Design the flexible part of a foot that holds a climbing robot on painted wind turbine blades. Six feet per robot and 20 robots a year make 120.

At 75 kPa below ambient, each foot must press on the blade with at least 1.2 kN. Up to 330 N of weight then pulls it sideways while up to 430 N pulls it off the blade, on skins curved down to 2 m radius and often wet. It must seal before the vacuum has built up.

It is carried by a round aluminium dish. With z = 0 at the blade and the foot still slack, the dish's upper side is a flat ring at z = 44.5 from 34 to 43 mm radius. From there it slopes to z = 34 at 66 mm radius. A 68 mm hub rises from the ring to z = 47. Below, the dish's rim is flat at z = 31 from 57 to 66 mm radius. Air leaves through the dish's middle.

The leg follows the foot down as it grips.

At 75 kPa, 1.2 kN needs 160 cm². The lip's inner edge has 72 mm radius, which encloses 163 cm² and gives 1.22 kN. The pull of 430 N leaves 790 N of it on the blade. At a wet friction of 0.25 that holds only 198 N sideways, 132 N short of 330 N, so the robot's tether must share the load there. Without the tether, the foot needs a friction of 0.42.

A soft lip finds a curved skin easily but shears badly. So the cup has one bellows fold, about 155 mm across, with walls of 2.3 to 2.8 mm. Slack, it is 47 mm high and adapts. Under vacuum it folds flat, and the dish's rim presses the fold on the lip and the lip on the blade. The sideways pull then passes through solid rubber.

Three rings of tread blocks, 4 mm wide and 1.2 mm high, stand on the lip's underside. Each ring has twelve blocks, and the gaps between them lead water away and spread the vacuum to the edge.

NBR is pressed in a mould directly onto the dish, so no clamp can leak. Two slides form the waist, and the bellows strips off the core.

The part in CadQuery (millimetres):

```python
"""Suction cup."""

import cadquery as cq

PAD_R = 44
FOLD_R = 78
WAIST_R = 54
LIP_R = 75
PAD_H = 47

INSERT_R = 34
INSERT_STEP = PAD_H - 2.5
# the insert goes on as a dish under the cup's upper cone
DISH_KNEE = 43
DISH_R = 66
DISH_EDGE = 34
# Profiles of (radius, z). A third number rounds that corner
DISH_TOP = [(DISH_R, DISH_EDGE), (DISH_KNEE, INSERT_STEP), (INSERT_R, INSERT_STEP), (INSERT_R, PAD_H)]
CUP_OUTSIDE = [(PAD_R, PAD_H), (FOLD_R + 3, 30, 2.6), (WAIST_R - 3, 16, 2), (LIP_R, 1.5), (LIP_R, 0)]
CUP_INSIDE = [(LIP_R - 3, 0), (WAIST_R - 8.5, 16, 4), (FOLD_R - 3, 30, 0.8)]
# on the underside of the lip
TREAD_RADII = (50, 56, 62)
TREAD_W = 4
TREAD_T = 1.2
TREAD_COUNT = 12
TREAD_ARC = 26

# It is drawn slack. Under vacuum the bellows folds flat, and the leg follows it down
# Then the dish's rim presses the fold on the lip, and the lip's tread on the blade. The tread's grooves lead water off and vacuum out to the edge,
# so all 163 cm2 inside the edge press the tread, and the shear passes through solid rubber. At 75 kPa below ambient that is 1.22 kN.
# A pull of 430 N leaves 790 N, which holds 198 N sideways at a friction of 0.25: on a wet, upright blade the winch keeps the tether taut
(edge, _), (waist, rise, _) = CUP_INSIDE[:2]


def sole(r, lower):
    """A point at radius r, this far below the underside of the lip."""
    return (r, rise * (edge - r) / (edge - waist) - lower)


points = CUP_OUTSIDE + CUP_INSIDE + DISH_TOP
profile = cq.Sketch().polygon([p[:2] for p in points + points[:1]])
for p in points:
    if len(p) > 2:
        corner = cq.selectors.NearestToPointSelector((p[0], p[1], 0))
        profile = profile.vertices(corner).fillet(p[2]).reset()

part = cq.Workplane("XZ").placeSketch(profile).revolve(360, (0, 0, 0), (0, 1, 0))

blocks = cq.Workplane("XZ")
for r in TREAD_RADII:
    blocks = blocks.polyline(
        [sole(r, -0.5), sole(r, TREAD_T), sole(r + TREAD_W, TREAD_T), sole(r + TREAD_W, -0.5)]
    ).close()
blocks = blocks.revolve(TREAD_ARC, (0, 0, 0), (0, 1, 0))

for k in range(TREAD_COUNT):
    part = part.union(blocks.rotate((0, 0, 0), (0, 0, 1), 360 * k / TREAD_COUNT + 2))

result = part
```
